We need a handle for a small laboratory valve, for two gloved fingers pushing in opposite directions.

It passes through the valve's round PTFE head, 14.4 mm across, in a reamed cross hole of 5.9 mm that runs right through, square to the turning axis. It has to stay put there by itself and is fitted from one side.

Turning normally takes about 0.3 N·m and may take 0.4; neither finger should need more than 10 N. Someone will also force it with one finger, to 0.6 N·m, or pull it up by one end with 50 N. Nothing may reach further than 23 mm from the turning axis, or it crowds a tube fastening.

It stays dry but lives in acid fumes, so no metal. Build quantity: 5,000 a year.

At 0.4 N·m and 10 N a finger, the ends must be at least 40 mm apart; the room allows 46 mm. The handle is 44.5 mm long, which brings the force to 9 N.

One finger forcing 0.6 N·m pushes with 27 N, 15 mm out from the head. On a 6 mm round section that is 405/21.2 = 19 MPa. The 50 N pull gives 35 MPa. PTFE would bend for good; PVDF carries both at room temperature and stands acid fumes.

A plain cylinder is enough. Centreless-ground 6 mm rod is bought to size, sawn and domed on a lathe. It is 0.1 mm larger than the hole, so it is tight wherever it stands and needs no shoulder or pin. The 3.2 mm dome radius leads it into the soft head and leaves no sharp edge for gloves. Only friction keeps it centred, so its hold after heating has to be tested.

The part in FreeCAD (millimetres):

```python
"""Handle. Along z about its middle; ground rod, tight in the head wherever it stands, and led in by its dome."""

from math import sqrt
import FreeCAD as App
import Part
from FreeCAD import Vector

HANDLE_D = 6
HANDLE_L = 44.5
DOME_R = 3.2
DOME_H = DOME_R - sqrt(DOME_R**2 - (HANDLE_D / 2) ** 2)

rod_r, end = HANDLE_D / 2, HANDLE_L / 2
side = end - DOME_H
# a point on the dome, halfway out to the rod's side
mid_r = rod_r / 2
mid_z = end - DOME_R + sqrt(DOME_R**2 - mid_r**2)

profile = Part.Wire([
    Part.LineSegment(Vector(0, 0, end), Vector(0, 0, -end)).toShape(),
    Part.Arc(Vector(0, 0, -end), Vector(mid_r, 0, -mid_z), Vector(rod_r, 0, -side)).toShape(),
    Part.LineSegment(Vector(rod_r, 0, -side), Vector(rod_r, 0, side)).toShape(),
    Part.Arc(Vector(rod_r, 0, side), Vector(mid_r, 0, mid_z), Vector(0, 0, end)).toShape(),
])
handle = Part.Face(profile).revolve(Vector(0, 0, 0), Vector(0, 0, 1), 360)

result = handle
Part.show(result)
```
